- Carries an encoder's glass disc on the end of a motor shaft and clamps the bearing next to it.
- Datum: the bearing's rear face; heights run rearward.
- Shaft end: 7.98 across, 5.0 high, with an M3 thread 7.5 deep.
- Bearing: the inner ring has a 10 bore and a face about 15 across. Only this ring may be touched.
- Disc: 26 outside, 10 bore, 1 thick, front face at 6.85. It is shifted under a camera until its tracks run true, then bonded.
- A fixed ring with a 15 bore surrounds the hub from 2 to 6. It is fitted first.
- Circuit board: from 10.5; nothing that turns may reach it, the M3 cap screw's head (5.5 × 3) included.
- Up to 6,000 rpm, about 95 °C. Yearly need: 50,000.

Run-out here becomes an angle error, so the hub is turned, from 6061-T6 bar.

An 8 mm bore fits the shaft end and is 5.3 mm deep. That is 0.3 mm more than the shaft end's height, so the screw pulls the hub onto the bearing's inner ring and not onto the shaft. The barrel is 13 mm across, within the ring's face.

The disc rests on a 14 mm flange, the largest that passes the 15 mm ring with 0.5 mm to spare a side. Its pilot is 9.8 mm: the 0.2 mm of play lets the disc be shifted until the tracks run true, if they lie within 0.1 mm of its bore's centre.

The screw's head sinks into a 6 mm pocket over a 1.5 mm web. It ends at 9.8, 0.7 mm before the board; on top of the hub it would strike it.

The part in build123d (millimetres):

```python
"""Encoder hub."""

from math import dist
from build123d import *

CLEAR = {2: 2.2, 2.2: 2.4, 2.5: 2.7, 3: 3.4, 5: 5.5}
REAR_BEARING, REAR_BEARING_AT = (10, 26, 8), 83.5
REAR_BEARING_END = REAR_BEARING_AT + REAR_BEARING[2]
STUB_D = 8
SHAFT_END = 96.5
REAR_FACE = 95
POST_H = 7
ENCODER_BOARD_AT = REAR_FACE + POST_H
CODE_HUB_AT, CODE_HUB_D, CODE_HUB_WEB, CODE_HUB_POCKET_D = REAR_BEARING_END, 13, 1.5, 6
CODE_FLANGE_D, CODE_FLANGE_T = 14, 1.2
CODE_DISC, CODE_DISC_PLAY = (10, 26, 1), 0.2  # the play lets its tracks be centred before it is bonded
SENSOR_H = 0.9
SENSOR_GAP = 1.75
CODE_DISC_AT = ENCODER_BOARD_AT - SENSOR_H - SENSOR_GAP - CODE_DISC[2]


def outline(corners, plane=Plane.XY):
    """A closed outline through (x, y) or (x, y, corner radius)."""
    points = [c[:2] for c in corners]
    if sum(a[0] * b[1] - a[1] * b[0] for a, b in zip(points, points[1:] + points[:1])) < 0:
        points.reverse()
    with BuildSketch(plane) as sketch:
        Polygon(*points, align=None)
        for radius in sorted({c[2] for c in corners if len(c) > 2}):
            spots = [c[:2] for c in corners if c[2:] == (radius,)]
            fillet([v for v in sketch.vertices() if any(dist((v.X, v.Y), p) < 0.001 for p in spots)], radius)
    return sketch.sketch


def half_section(corners):
    """(radius, z) corners, to be revolved about z."""
    return outline(corners, Plane.XZ)


CODE_SEAT = CODE_DISC_AT - CODE_HUB_AT
CODE_HUB_L = CODE_SEAT + CODE_DISC[2] + 0.3
CODE_HUB_SOCKET = SHAFT_END + 0.3 - CODE_HUB_AT  # the hub bears on the rear bearing's inner ring, and clamps it
CODE_PILOT = [((CODE_DISC[0] - CODE_DISC_PLAY) / 2 - 0.3, CODE_HUB_L), ((CODE_DISC[0] - CODE_DISC_PLAY) / 2, CODE_HUB_L - 0.3),
              ((CODE_DISC[0] - CODE_DISC_PLAY) / 2, CODE_SEAT), (CODE_FLANGE_D / 2, CODE_SEAT)]
CODE_BARREL = [(CODE_HUB_D / 2 - 0.3, 0), (CODE_HUB_D / 2, 0.3), (CODE_HUB_D / 2, CODE_SEAT - CODE_FLANGE_T - 1),
               (CODE_FLANGE_D / 2, CODE_SEAT - CODE_FLANGE_T)]
CODE_BORE = [(STUB_D / 2 + 0.3, 0), (STUB_D / 2, 0.3), (STUB_D / 2, CODE_HUB_SOCKET), (CLEAR[3] / 2, CODE_HUB_SOCKET)]

floor = CODE_HUB_SOCKET + CODE_HUB_WEB
with BuildPart() as hub:
    revolve(half_section([*CODE_PILOT, *reversed(CODE_BARREL), *CODE_BORE, (CLEAR[3] / 2, floor),
                          (CODE_HUB_POCKET_D / 2, floor), (CODE_HUB_POCKET_D / 2, CODE_HUB_L)]), Axis.Z)

result = hub.part
```
